Lift is wanted high up in the flooded bow of an underwater vehicle: at least 28 N in fresh water from both sides together, at 50 m depth. Three identical pieces, end to end, fill each side, so we need 12 a year.

Measured from the hull's axis:
- The bay is 195 mm long between two flat frames.
- The skin's inside radius is 173.8 mm.
- An upright tunnel, 114.3 mm in diameter, stands in the middle.
- A hexagonal pillar, 15.9 mm across flats, runs the length of the bay 92 mm out and 66 mm up.
- A screw with a 12 mm washer sits in the rear frame 85 mm out and 100 mm up. It must be reached from the front with a long key.
- Keep the space below 25 mm above the axis free for cables.

Lift at 50 m calls for a foam that 0.5 MPa doesn't crush: rigid closed-cell PVC of 80 kg/m³, routed from slab. Each piece is 64.9 mm long, so three with thin glue joints fill the 195 mm bay and are nipped between the frames.

The section is bounded by a 171.8 mm radius, 2 mm inside the skin, by a flat 61 mm from the centre, almost 4 mm clear of the tunnel, and by a flat 30 mm above the axis.

Two 20 mm holes run through. One threads the block on the pillar, which measures 18.3 mm over its corners; the other passes the screw and its key. A piece holds 0.58 litres and lifts 5.3 N (0.58 × 0.92 × 9.81), so six give about 32 N. Turned end for end, the same piece fits the other side.

The model, in CadQuery:

```python
"""Bow foam. x runs outboard and y up from the hull's axis, z along the hull from the piece's end."""

import cadquery as cq

HULL_R = 177.8
SKIN = 4
CAP_PILLARS = (170, 200)
FOAM_PILLAR = (92, 66)
FOAM_Y = 61
FOAM_GAP = 2
FOAM_HOLE = 20
BOW_FOAM_Z = 30
BOW_FOAM_LEN = 64.9


def foam_block(length, low):
    """Fills the room outboard of a vertical tunnel. It stands on z = 0."""
    room = cq.Workplane("XY", origin=(FOAM_Y, low, 0)).box(HULL_R, 2 * HULL_R, length, centered=False)
    return cq.Workplane("XY").circle(HULL_R - SKIN - FOAM_GAP).extrude(length).intersect(room)


# threaded on the upper pillar; the second hole passes a frame screw and its key
holes = (
    cq.Workplane("XY")
    .pushPoints([FOAM_PILLAR, (CAP_PILLARS[0] / 2, CAP_PILLARS[1] / 2)])
    .circle(FOAM_HOLE / 2)
    .extrude(BOW_FOAM_LEN)
)

result = foam_block(BOW_FOAM_LEN, BOW_FOAM_Z).cut(holes)
```
